The battery of a robotic mower stands in a bay that opens downward. This part closes the bay, holds the battery up and keeps splashes out. Datum: the bay's centre, z 0 at the faces of the four screw bosses, z up, mm.

- Bosses: 10 across, with M4 threads, at x ±14, y ±70.
- Bay: mouth 48 × 118. Its surrounding floor lies at z 2, and a foam gasket 3 thick fills the gap.
- Battery: 45 × 115, corners 6, weight 0.42 kg. It hangs out of the bay to z -20, with a foam pad 3 thick under it, to be squeezed to 2.
- Load: the parcel may be dropped, 50 g, so 206 N from the battery.
- Opened by customers with a screwdriver.
- Wet grass below. 30,000 a year.

A dropped parcel throws the battery at this cover with 206 N, or about 52 N for each screw. I choose PC-ABS for its toughness.

The battery hangs 22 mm out of the bay, so a flat plate will not do. I give the plate a pocket with its floor at z -22, which squeezes the pad to 2 mm and keeps the battery from rattling. The pocket fits with 0.3 mm round the battery at its floor and widens upward by 2°, so the hatch finds its own place.

Plate and pocket are 3.5 mm thick, and the pocket's edges are rounded outside and in. The plate is 68 × 158 mm. That leaves the gasket a land at least 10 mm wide round the mouth, but only about 6 mm between mouth and bosses. The plate stops on the four bosses, so the foam always ends at 2 mm, however hard the customer tightens the screws. A two-plate mould forms it all.

CAD program (FreeCAD, mm):

```python
"""Battery hatch, drawn where it stands in the mower: the brief's datum lies at x -54, y 0, z 77."""

import math
import FreeCAD as App
import Part
from FreeCAD import Vector

WALL = 3.5
DRAFT = 1.5
CASE = (3.9, 3.1, 4.4, 8.5)
FLOOR_Z = 79
BAY, BAY_TOP, BATTERY = (-78, -30, -59, 59), 132, (45, 115, 75)  # the bay's limits in x and y, the height of its roof, and the battery's size
BAY_X = (BAY[0] + BAY[1]) / 2
HATCH, HATCH_SCREWS = (-88, -20, -79, 79), [(BAY_X + x, y) for x in (-14, 14) for y in (-70, 70)]
FOAM_GAP = 2
HATCH_Z, BATTERY_Z = FLOOR_Z - FOAM_GAP, BAY_TOP - BATTERY[2]


def tan(degrees):
    return math.tan(math.radians(degrees))


def outline(x0, x1, y0, y1, r, z=0, inset=0):
    """A closed wire round an oblong with corners of radius r, moved inward by inset."""
    x0, x1, y0, y1, r = x0 + inset, x1 - inset, y0 + inset, y1 - inset, r - inset
    centres = [(x0 + r, y0 + r, 180), (x1 - r, y0 + r, 270), (x1 - r, y1 - r, 0), (x0 + r, y1 - r, 90)]
    turns = []
    for x, y, start in centres:
        angles = [math.radians(start + a) for a in (0, 45, 90)]
        turns.append([Vector(x + r * math.cos(a), y + r * math.sin(a), z) for a in angles])
    edges = []
    for turn, after in zip(turns, turns[1:] + turns[:1]):
        edges.append(Part.Arc(*turn).toShape())
        edges.append(Part.LineSegment(turn[-1], after[0]).toShape())
    return Part.Wire(edges)


def slab(plan, z0, z1, inset=0, draft=DRAFT):
    """A prism that has the outline at z0 and narrows by its draft toward z1."""
    return Part.makeLoft([outline(*plan, z0, inset), outline(*plan, z1, inset + abs(z1 - z0) * tan(draft))], True, True)


def passage(screw, at, z0, z1):
    return Part.makeCylinder(screw[2] / 2, z1 - z0, Vector(*at, z0))


def hatch_pocket(grown):
    plan = (BAY_X - BATTERY[0] / 2, BAY_X + BATTERY[0] / 2, -BATTERY[1] / 2, BATTERY[1] / 2, 6)
    return slab(plan, BATTERY_Z - FOAM_GAP - grown, HATCH_Z + 1 - grown, -0.3 - grown, -2)


def pocket_edges(shape, z):
    """The edges at height z that run round the pocket, not round the rim of the hatch."""
    found = []
    for edge in shape.Edges:
        c = edge.CenterOfMass
        near = abs(c.x - BAY_X) < BATTERY[0] / 2 + 2 * WALL and abs(c.y) < BATTERY[1] / 2 + 2 * WALL
        if near and abs(c.z - z) < 0.01:
            found.append(edge)
    return found


POCKET_Z = BATTERY_Z - FOAM_GAP

hatch = hatch_pocket(WALL)
hatch = hatch.makeFillet(1.5 * WALL, pocket_edges(hatch, POCKET_Z - WALL))
hatch = hatch.fuse(slab((*HATCH, 14), HATCH_Z, HATCH_Z - WALL))
hatch = hatch.cut(hatch_pocket(0))
hatch = hatch.makeFillet(WALL / 2, pocket_edges(hatch, POCKET_Z) + pocket_edges(hatch, HATCH_Z - WALL))
hatch = hatch.cut([passage(CASE, at, HATCH_Z - 4, HATCH_Z + 1) for at in HATCH_SCREWS])

result = hatch
Part.show(result)
```
